- The visible bowl under a robot's camera dome. It joins a slim neck to the dome and keeps rain out.
- Datum: the neck's top face, z = 0, on its axis.
- Neck: 104 mm outside, 66 mm bore, four M5 threads on an 80 mm circle. A 96 mm metal flange clamps the bowl's floor on it from above.
- The dome ends in a metal ring, 212 mm across, from z = 36 to 42, with four M4 threads on a 199 mm circle. They are screwed from below.
- An O-ring of 212 x 3 mm seals round that ring.
- The dome above is 300 mm across; the bowl must stay inside it.
- Load: a dome of under 1 kg, shaken at 2.5 g.
- Outdoors at times; painted to match the robot.
- 150 a year.

The bowl needs a smooth outside, screw bosses and an exact seal seat inside. A formed sheet gives only one true face, so this is worth a mould even at 150 a year. To keep the mould cheap, everything draws along the axis: bosses, wells and rim taper by 1 to 2°, and no slide is needed.

The material is ABS, 3 mm thick, and about 4 under the O-ring's seat. Outside, the shape is part of a sphere from 110 mm at the neck to 223 at the rim.

Four bosses carry the dome's ring at z = 36. They are hollow from below, so the screw heads lie in wells, just below the bowl's outside, and the plastic stays thin. The O-ring's seat is 216.8 to 217 mm wide, which squeezes the 3 mm ring by 17 to 20 %.

The mould sets the rim's outside (CHIN_RIM_D) at 223 mm, which leaves 3 mm beside the O-ring's seat. A rim of 228 mm would be 5.5 mm thick there, nearly twice the wall, so it would cool last, sink on the painted outside and perhaps pull the seat out of round. Between each boss and the rim it would also leave a slot only 0.3 to 0.4 mm wide and 2 deep, for which the mould would need a blade of steel that soon breaks. At 223 mm the bowl's inner face rises there to 0.2 mm below the bosses' tops, which all but fills the slots.

The mould's gate lies in a pocket 10 mm across and 1 deep, above the neck's face. What is left of the sprue is hidden there, and can't hold the floor off the neck.

The part in CadQuery (millimetres):

```python
"""Chin."""

from math import cos, hypot, radians, sin
import cadquery as cq

PANEL_GAP = 0.3
HEAD_D = 300
DOME_Z = 1308
NECK_D = 104
CHIN_Z = 1266
NECK_PCD = 80
NECK_BORE = 66
CHIN_T = 3
CHIN_RIM_D = 223  # leaves one wall's thickness beside the O-ring's seat
RING_D = 212
RING_PCD = 199
RING_T = 6
SEAL_GROOVE = 3.4
DOME_AT = DOME_Z - CHIN_Z
CHIN_H = DOME_AT - PANEL_GAP
GATE_X, GATE_POCKET_D, GATE_SINK = (NECK_D + NECK_BORE) / 4, 10, 1  # the chin's gate, sunk clear of the neck's top face


def rod(d, height, spots=((0, 0),)):
    return cq.Workplane("XY").pushPoints(spots).circle(d / 2).extrude(height)


def cones(bottom_radius, top_radius, height, spots):
    cone = cq.Solid.makeCone(bottom_radius, top_radius, height)
    return cq.Workplane("XY").pushPoints(spots).eachpoint(lambda loc: cone.moved(loc))


def turned(*profile):
    """Revolves corners (diameter, z) about z."""
    return (
        cq.Workplane("XZ")
        .polyline([(d / 2, z) for d, z in profile])
        .close()
        .revolve(360, (0, 0, 0), (0, 1, 0))
    )


def circle_of(d, count=4, start=45):
    return [(d / 2 * cos(radians(start + 360 * k / count)), d / 2 * sin(radians(start + 360 * k / count))) for k in range(count)]


def chin_body(inset=0):
    """A spherical bowl on the neck's top."""
    foot, rim, high = NECK_D / 2 + 3, CHIN_RIM_D / 2, DOME_AT - 5
    centre = (rim ** 2 + high ** 2 - foot ** 2) / (2 * high)
    return (
        cq.Workplane("XY")
        .sphere(hypot(foot, centre) - inset)
        .translate((0, 0, centre))
        .intersect(turned((0, inset), (CHIN_RIM_D - 3, inset), (CHIN_RIM_D, DOME_AT), (0, DOME_AT)))
    )


ledge, screws = DOME_AT - RING_T, circle_of(RING_PCD)
room = (
    chin_body(CHIN_T)
    .intersect(turned((0, 0), (RING_D - 0.5, 0), (RING_D + 1, DOME_AT), (0, DOME_AT)))
    .union(turned((0, DOME_AT - SEAL_GROOVE), (RING_D + 4.8, DOME_AT - SEAL_GROOVE), (RING_D + 5, DOME_AT), (0, DOME_AT)))  # the O-ring's seat
)

result = (
    rod(2 * HEAD_D, CHIN_H)
    .cut(room)
    # bosses under the dome ring, and the wells of their screws
    .union(cones(7.5, 6.5, ledge, screws))
    .cut(cones(5, 4.2, ledge - CHIN_T, screws))
    .intersect(chin_body())
    .cut(rod(4.5, ledge, screws))
    .cut(rod(NECK_BORE + 0.5, CHIN_T))
    .cut(rod(5.5, CHIN_T, circle_of(NECK_PCD)))
    .cut(rod(GATE_POCKET_D, GATE_SINK, [(GATE_X, 0)]))
)
```
